A moving beam pulls a cable chain along beside a measuring machine's wall. Design the link between the beam's end and the chain; we build 60 machines a year.

Zero is the beam's end face, at the middle of its lower edge. The chain's end bracket is 2 thick and lies flat, its underside 28.5 up. It has two M4 clearance holes, 30 and 54 out from the end face, both 46 to the rear of the middle. The beam is a hollow aluminium casting. Below its opening there is 16 of solid metal for threads; the cables enter through the opening, so cover little of it. The beam stands on a carriage, whose flat top is level with zero and reaches 7 out past the end face.

Allow 50 N from chain and cables in any direction, reversing with every move. The place is under a hood, dry and at room temperature.

The job is a flat shelf standing out from an upright face, which is what an angle section gives. I saw 28 mm from 60 × 30 × 5 mm aluminium angle and trim the short leg to 28 mm, so only holes remain to be made.

The long leg is the shelf, with its top 28.5 mm up. Two M4 threads go through its 5 mm and take the chain's screws from above. The short leg hangs down against the beam and, trimmed, ends 0.5 mm above the carriage. Two M5 screws pass through it 8 mm above the lower edge, in the middle of the casting's solid strip. The piece hides only 28 mm of the opening's width.

The load acts 42 mm out on average: 50 N × 42 mm = 2.1 N m. The shelf's root, 28 × 5 mm, has a modulus of 117 mm³, so the stress is 18 MPa. That is low for 6063-T6 even when it reverses all day.

The model, in CadQuery:

```python
"""Tow angle, drawn upside down: x points to the rear, y out from the beam, z down.

The origin is on the beam's end face, 39 to the rear of its middle and 28.5 above its lower edge, level with the shelf's top.
"""

import cadquery as cq

DOWN = (0, 0, -1)
REAR = (0, 1, 0)


def pm(half, middle=0):
    """The two values that lie half to each side of the middle."""
    return (middle - half, middle + half)


def within(place, points):
    """Points that are given in a place, as seen from outside it."""
    return [tuple(round(v, 4) for v in (place * cq.Location(p)).toTuple()[0]) for p in points]


CLEAR = {3: 3.4, 4: 4.5, 5: 5.5, 6: 6.6, 8: 9, 10: 11, 16: 18}
TABLE = dict(w=900, top=770)
WALL = dict(t=220, high=560)
WALL_X = (TABLE["w"] - WALL["t"]) / 2
WALL_TOP = TABLE["top"] + WALL["high"]
GUIDE = cq.Location((WALL_X, 0, WALL_TOP))  # on the middle line of the wall's top, at y = 0
CARRIAGE = dict(z=(40, 70))
LEDGE = dict(top=-74, joint=-50, chain=32)
X_CHAIN = dict(bend=85, loop=450, back=130, grip=6, ears=12)
CHAIN_LEAD, CHAIN_SIDE = 15, 2.5
X_CHAIN_AT = GUIDE * cq.Location((WALL["t"] / 2 + LEDGE["chain"], LEDGE["joint"] - CHAIN_LEAD, LEDGE["top"]))
BEAM_Y = 215
BEAM_AT = cq.Location((0, BEAM_Y, WALL_TOP + CARRIAGE["z"][1]))
BEAM = dict(x=(-563, 440))
TOW = dict(length=28, w=60, h=28, t=5, holes=[(x, 20.5) for x in pm(7)])  # tows the X chain
TOW_AT = cq.Location(cq.Plane((BEAM["x"][1], 39, 28.5), REAR, DOWN))


def chain_end_holes(chain):
    y = chain["loop"] - chain["back"] + chain["grip"]
    z = CHAIN_SIDE + 2 * chain["bend"]
    return [(x, y, z) for x in pm(chain["ears"])]


def seen_from(place, points):
    """Points of the machine in the coordinates of a piece that stands at this place."""
    return within(place.inverse, points)


def angle_bar(length, w, h, t):
    """Angle section along x, with its heel on the axis."""
    return (
        cq.Workplane("YZ")
        .polyline([(0, 0), (w, 0), (w, t), (t, t), (t, h), (0, h)])
        .close()
        .extrude(length / 2, both=True)
    )


chain_holes = seen_from(BEAM_AT * TOW_AT, within(X_CHAIN_AT, chain_end_holes(X_CHAIN)))

angle = (
    angle_bar(TOW["length"], TOW["w"], TOW["h"], TOW["t"])
    .copyWorkplane(cq.Workplane("XZ"))
    .pushPoints(TOW["holes"])
    .circle(CLEAR[5] / 2)
    .cutBlind(-TOW["t"])
    .copyWorkplane(cq.Workplane("XY"))
    .pushPoints([(x, y) for x, y, z in chain_holes])
    .circle(4 / 2)
    .cutBlind(TOW["t"])
)

result = angle
```
